Rain must not enter a drone's motor controller where its supply leads go in. The case has an opening there, 22 mm wide and 15.5 mm high, in a wall 8 mm thick; the base plate closes its lower side.

Three leads pass through in a row, 11 mm above the base and 7 mm apart: 5 mm at each side and 2 mm in the middle. They are threaded through before the plugs go on. The leads shake with the arm and may be tugged when someone unplugs them. Sunlight and temperatures up to 40 °C are normal. Build quantity is 480 a year.

The seal has to grip three leads of two sizes and fill a rectangular opening. A flat piece of rubber does both, and at 480 a year it can be laser-cut from sheet without a mould.

EPDM withstands weather and sunlight. The sheet is 2 mm thick: soft enough to stretch over the leads, and well inside the 8 mm wall. The outline matches the opening, 22 x 15.5 mm, and its edges are bonded.

Each hole is 0.4 mm smaller than its lead, so 4.6, 1.6 and 4.6 mm. The rubber stays stretched round the insulation and follows it as it shakes. At 7 mm pitch, 3.9 mm of rubber remain between neighbouring holes and 1.7 mm at the sides, where the bonded case wall supports it.

CAD program (build123d, mm):

```python
"""Input seal."""

from build123d import *

ARM_WIRE = 5
THIN_WIRE = 2
LEAD_GRIP = 0.4  # a rubber hole is this much under its lead
ESC_LEAD_Z, ESC_LEAD_PITCH = 11, 7
SEAL_W = 22
SEAL_H = 15.5
SEAL_T = 2


def lead_seal(*leads):
    """Shuts one end of the case and grips each of its three leads. y = 0 lies on the base."""
    with BuildPart() as seal:
        with BuildSketch():
            Rectangle(SEAL_W, SEAL_H, align=(Align.CENTER, Align.MIN))
            for k, d in enumerate(leads, -1):
                with Locations((k * ESC_LEAD_PITCH, ESC_LEAD_Z)):
                    Circle((d - LEAD_GRIP) / 2, mode=Mode.SUBTRACT)
        extrude(amount=SEAL_T)
    return seal.part


result = lead_seal(ARM_WIRE, THIN_WIRE, ARM_WIRE)
```
